A floor robot's left drive wheel hangs on a swinging gear case. Design the fixed housing over it. Datum: x from the body's centre, y rearward from the axle, heights from the floor.

- Tyre: 70 × 20 mm, centred at x 119, axle 35 up at rest.
- The arm fills x 95 to 149.6 and swings down 20° on a 4 mm pin at y −57, height 26. Stop it at both ends; its top stop face is at y 0, 56.5 up.
- The arm's lever is 10 mm wide and fills x 141.4 to 145.4. A 4.4 mm stud runs inward from it to x 124.5, at y −58, height 68.5.
- A 13 N spring runs rearward from that stud at x 137.5. Anchor its far hook at y 22.
- The lead of the arm's motor rises into the body at x 100, y −46, and moves with the arm.
- A small switch with two 2 mm holes, 6.5 apart, sits at x 117, y −35, height 62.8.
- Chassis posts at (99, −4), (122, 45.5) and (156, 10) end 20 up, each with a 5 mm spigot, for 2.9 mm screws.
- A chassis collar, 2 mm thick, also ends 20 up, to carry the walls. Outside it spans x 92.5 to 152 and y −67 to 40.5; behind y −26 it starts at x 104.
- The roof above is at 75. Keep dust out of the body.
- 100,000 a year.

The housing has to be bearing, stop, spring anchor and dust cover at once, so one box, open below, is to do it all: ABS, injection moulded, 2 mm walls.

Its roof lies at 61.8 mm, and only over the tyre does a dome rise to 74, just under the cover. Inside, the dome leaves 2 mm round the tread. Both side walls carry the pin in 3.92 mm holes, which grip it. Side pins in the mould form them.

A rib under the roof meets the arm at rest. The edge of the lever's slot stops it after 20°; left open, that slot would let dust pass.

So would two more openings in the roof: 17 × 6 mm, through which the stud comes up at assembly, and 18 × 7 mm for the motor's lead. With the lever's slot, 24 × 6.4 mm, that makes about 370 mm², so a 0.5 mm rubber sheet, a piece of its own, covers all three. It laps 2 mm onto the roof, 1.6 mm behind the lever, and is glued there once the arm is in, before the spring is hooked on. Its two slits run out at the front edge, so that it can be laid round lever and lead.

The lever is 4 mm thick, so its slot leaves 1.2 mm on each side: room for a turned-up lip of 0.5 mm, and 0.7 mm to spare. In a 5 mm slot the lips would fill the gaps and could jam the arm. Cross cuts free the lips at both ends of the lever's travel. Near the end of the swing the stud presses the inner lip's tip down by about 1 mm, and the rubber gives way. Lever and lead spread their slits, so a little dust will still pass before and behind them.

The spring pulls 6.7 mm above the roof: 13 × 6.7 = 87 N mm. On a bare 4.4 mm post that is 10 MPa, all the time, and ABS would creep. So a gusset 15 mm long backs the post, and its ledge carries the hook.

Three ears sit on the spigots, and two pegs locate the switch.

The model, in build123d:

```python
"""Left wheel housing, and the rubber sheet that covers its roof's openings."""

import math
from functools import cache
from build123d import *

WALL = 2
DRAFT = 0.7
CORNER, ROOT = 1, 0.5  # inside radii between walls, and at the roots of ribs
HANDS = {"left": 1, "right": -1}
SIDES = tuple(HANDS.values())
CLEAR = 3.2
CEILING = 75
TOP = 80
CASE_DEPTH = 13.4
PIN_GRIP = 0.08


def polar(centre, distance, angle):
    return centre[0] + distance * math.cos(math.radians(angle)), centre[1] + distance * math.sin(math.radians(angle))


def swung(point, pivot, angle):
    u, v = point[0] - pivot[0], point[1] - pivot[1]
    return polar(pivot, math.hypot(u, v), math.degrees(math.atan2(v, u)) + angle)


WHEEL_R = 35
WHEEL_X = 119
AXLE, ARM_PIVOT, ARM_DROP, ARM_PIN = (0, WHEEL_R), (-57, 26), 20, 4
ARM_X = 132  # inner face of the motor's wall
ARM_STOP_Z = 56.5
STUD, STUD_D, ARM_LEVER_W, ARM_LEVER_T = (-58, 68.5), 4.4, 10, 4
HOOD_X, HOOD_Y, HOOD_FOOT, HOOD_ROOF = (92.5, 104, 152), (-67, -26, 40.5), 20, 61.8
HOOD_SCREWS, EAR_T, HOOD_SPIGOT = [(99, -4), (122, 45.5), (156, 10)], 2.5, (5, 1)
ARM_SPRING_X = 137.5
ARM_SPRING_POST = 22
ARM_SPRING_POST_D = 4.4
POST_GUSSET_L, POST_GUSSET_T, POST_LEDGE = 15, 1.6, 1.6  # behind the spring's post; the hook lies on its ledge
LIFT_SWITCH_X, LIFT_SWITCH_Z, LIFT_PRESS = 117, 62.8, 10  # the stud passes beside its case and turns its lever so far, 3 mm at the tip
LIFT_HINGE, LIFT_LEVER, LIFT_SLOPE = (-5.4, 5.3), (17, 0.3, 3.2), 12.5  # that lever: hinge; length, thickness, width; slope at rest
LIFT_SWITCH_Y = swung(STUD, ARM_PIVOT, -ARM_DROP)[0] + (STUD_D + LIFT_LEVER[1]) / 2 + polar(LIFT_HINGE, LIFT_LEVER[0], LIFT_SLOPE - LIFT_PRESS)[1]
MOTOR_LEAD_SLOT = (100, -46)
LEVER_GAP = 1.2  # on each side of the arm's lever, for the sheet's turned-up lips
SHEET_T, SHEET_LAP, SLIT = 0.5, 2, 0.2  # a slit is a knife's cut, drawn this wide


def rect(x0, x1, y0, y1, radius=0):
    with BuildSketch() as sketch:
        with Locations(((x0 + x1) / 2, (y0 + y1) / 2)):
            RectangleRounded(abs(x1 - x0), abs(y1 - y0), radius) if radius else Rectangle(abs(x1 - x0), abs(y1 - y0))
    return sketch.sketch


def centred(at, width, height, radius=0):
    return rect(at[0] - width / 2, at[0] + width / 2, at[1] - height / 2, at[1] + height / 2, radius)


def outline(points, radius=0):
    """A polygon; a third number in a point rounds that corner."""
    with BuildSketch() as sketch:
        Polygon(*[p[:2] for p in points], align=None)
        for p in points:
            if corner := p[2] if len(p) > 2 else radius:
                fillet(sketch.vertices().sort_by_distance((*p[:2], 0))[0], corner)
    return sketch.sketch


def hull(circles, inset=0):
    """The taut outline round circles given as (centre, radius)."""
    circles = [(c, r - inset) for c, r in circles]
    ring = [max(circles, key=lambda k: Vector(k[0]).dot(Vector(polar((0, 0), 1, a))) + k[1]) for a in range(360)]
    ring = [k for k, before in zip(ring, ring[-1:] + ring) if k != before]
    ways = [math.degrees(math.atan2(b[1] - a[1], b[0] - a[0]) - math.acos((p - q) / math.dist(a, b))) for (a, p), (b, q) in zip(ring, ring[1:] + ring)]
    edges = []
    for (a, p), (b, q), arrive, leave in zip(ring, ring[1:] + ring, ways[-1:] + ways, ways):
        edges.append(Edge.make_three_point_arc(polar(a, p, arrive), polar(a, p, arrive + (leave - arrive) % 360 / 2), polar(a, p, leave)))
        edges.append(Edge.make_line(polar(a, p, leave), polar(b, q, leave)))
    return Sketch([Face(Wire(edges))])


def drafted(sketch, z0, z1, draft=DRAFT, on=Plane.XY):
    """The sketch lies at z0 and narrows by the draft on its way to z1."""
    solid = Part([s for f in sketch.faces() for s in extrude(f, abs(z1 - z0), dir=(0, 0, 1), taper=draft, mode=Mode.PRIVATE).solids()])
    return on.location * Pos(0, 0, z0) * (solid if z1 > z0 else solid.mirror(Plane.XY))


def rounded(sketch, z0, z1, radius, draft=DRAFT):
    """Drafted, with the edges at z1 rounded."""
    solid = drafted(sketch, z0, z1, draft).solid()
    return solid.fillet(radius, solid.edges().group_by(Axis.Z)[-1 if z1 > z0 else 0])


def pad(sketch, z0, z1, draft=DRAFT, on=Plane.XY):
    add(drafted(sketch, z0, z1, draft, on))


def pocket(sketch, z0, z1, draft=DRAFT, on=Plane.XY):
    add(drafted(sketch, z0, z1, draft, on), mode=Mode.SUBTRACT)


def pegs(points, d, z0, z1, draft=DRAFT, on=Plane.XY):
    """Round pegs, d across at z0."""
    end = d / 2 - abs(z1 - z0) * math.tan(math.radians(draft))
    peg = Solid.make_cone(d / 2, end, abs(z1 - z0)) if draft else Solid.make_cylinder(d / 2, abs(z1 - z0))
    return [on.location * Pos(*p, z0) * Rot(180 * (z1 < z0), 0, 0) * peg for p in points]


def posts(points, d, z0, z1, draft=DRAFT, on=Plane.XY):
    add(pegs(points, d, z0, z1, draft, on))


def holes(points, d, z0, z1, draft=0, on=Plane.XY):
    add(pegs(points, d, z0, z1, draft, on), mode=Mode.SUBTRACT)


def roots(builder, radius=ROOT, only=lambda edge: True):
    """Rounds the edges in which the last feature meets the rest."""
    fillet(builder.edges(Select.NEW).filter_by(only), radius)


ACROSS = Plane.YZ  # sketches in (y, z), heights along x


def hood_plan(side, inset=0):
    (x0, x1, x2), (y0, y1, y2), t = HOOD_X, HOOD_Y, inset
    corners = [(x0 + t, y0 + t, 5 - t), (x2 - t, y0 + t, 5 - t), (x2 - t, y2 - t, 5 - t), (x1 + t, y2 - t, 5 - t), (x1 + t, y1 - t, 1 + t),
               (x0 + t, y1 - t, 4 - t)]
    return outline([(side * x, y, r) for x, y, r in corners][::side])


ARM_SPRING_WIRE = 0.7
ARM_STUD_END = -7.5


def spring_post():
    y, foot, top = ARM_SPRING_POST, HOOD_ROOF - ROOT, STUD[1] - ARM_SPRING_WIRE / 2
    side = outline([(y, foot), (y + POST_GUSSET_L, foot), (y + POST_GUSSET_L, HOOD_ROOF + 1), (y + ARM_SPRING_POST_D / 2 + POST_LEDGE, top), (y, top)])
    gusset = drafted(side, 0, 200, 0, ACROSS) & drafted(centred((ARM_SPRING_X, y), POST_GUSSET_T, 2 * POST_GUSSET_L), foot, CEILING)
    return gusset + pegs([(ARM_SPRING_X, y)], ARM_SPRING_POST_D + 0.15, foot, CEILING - 1)


def wheel_dome(inset=0):
    """Rises out of the housing's roof over the tyre."""
    sides = drafted(rect(WHEEL_X - 13.5 + inset, WHEEL_X + 13.5 - inset, -40, 40), HOOD_ROOF - 1.5 - inset / 2, TOP)
    dome = (sides & pegs([AXLE], 2 * (WHEEL_R + 4 - inset), 0, 200, 0, ACROSS)[0]).solid()
    return dome.fillet(CORNER + WALL - inset, dome.edges().filter_by(GeomType.LINE, reverse=True))


def roof_openings():
    """For the lever, for the stud at assembly, and for the motor's lead: x from, to, y from, to, and a corner's radius."""
    lever_x, (x, y) = ARM_X + CASE_DEPTH, MOTOR_LEAD_SLOT
    edge, angle = STUD[0] + ARM_LEVER_W / 2 - ARM_PIVOT[0], math.radians(ARM_DROP)
    stop = ARM_PIVOT[0] + edge / math.cos(angle) + (HOOD_ROOF - ARM_PIVOT[1]) * math.tan(angle)  # where the lever ends its swing
    return [(lever_x - ARM_LEVER_T - LEVER_GAP, lever_x + LEVER_GAP, STUD[0] - ARM_LEVER_W / 2 - 0.5, stop),
            (ARM_X + ARM_STUD_END - 1, lever_x, STUD[0] - 3, STUD[0] + 3),
            (x - 3.5, x + 3.5, y - 9, y + 9, 3)]


def make_dust_sheet():
    """Rubber, glued onto the roof round its openings; drawn flat, as it is cut."""
    lever, stud, lead = roof_openings()
    top, lap = HOOD_ROOF + SHEET_T, SHEET_LAP
    with BuildPart() as sheet:
        for x0, x1, y0, y1 in (lever, (lead[1], *stud[1:]), lead[:4]):  # the middle one also joins the other two
            pad(rect(x0 - lap, x1 + lap, y0 - lap, y1 + lap, lap), HOOD_ROOF, top, 0)
        for x0, x1, y0, y1 in (lever, lead[:4]):  # slits, open in front
            middle = (x0 + x1) / 2
            pocket(rect(middle - SLIT / 2, middle + SLIT / 2, y0 - 2 * lap, y1 + SLIT), HOOD_ROOF, top, 0)
        for y in lever[2:]:  # cross cuts free the ends of the lever's lips
            pocket(rect(*lever[:2], y, y + 2 * SLIT), HOOD_ROOF, top, 0)
    return sheet.part


@cache
def make_left_wheel_housing():
    under = HOOD_ROOF - WALL
    with BuildPart() as hood:
        add(rounded(hood_plan(1), HOOD_FOOT, HOOD_ROOF, 1))
        add(wheel_dome())
        for (x, y), (u, v) in zip(HOOD_SCREWS, ((6, 0), (0, -6), (-6, 0))):
            pad(hull([((x, y), 4), ((x + u, y + v), 4)]), HOOD_FOOT, HOOD_FOOT + EAR_T, 0)
        add(rounded(hood_plan(1, WALL), HOOD_FOOT, under, CORNER), mode=Mode.SUBTRACT)
        add(wheel_dome(WALL), mode=Mode.SUBTRACT)
        holes(HOOD_SCREWS, CLEAR, HOOD_FOOT, HOOD_FOOT + EAR_T)
        holes(HOOD_SCREWS, HOOD_SPIGOT[0] + 0.2, HOOD_FOOT, HOOD_FOOT + HOOD_SPIGOT[1] + 0.1, 15)  # sit on the chassis' spigots
        pad(rect(ARM_X + 2, HOOD_X[2] - 1.5, -1, 1), under, ARM_STOP_Z)
        for opening in roof_openings():  # the rubber sheet covers them
            pocket(rect(*opening), under, HOOD_ROOF, 0)
        add(spring_post())  # the top cover keeps the hook on it
        roots(hood)
        pad(centred((LIFT_SWITCH_X, LIFT_SWITCH_Y - 1.5), 12, 6), HOOD_ROOF, LIFT_SWITCH_Z, 0)
        posts([(LIFT_SWITCH_X + s * 3.25, LIFT_SWITCH_Y) for s in SIDES], 1.9, LIFT_SWITCH_Z, LIFT_SWITCH_Z + 5, 0)
        holes([ARM_PIVOT], ARM_PIN - PIN_GRIP, 0, 200, on=ACROSS)
    return hood.part


dust_sheet = make_dust_sheet()  # a piece of its own, in its place on the roof
result = make_left_wheel_housing()
```
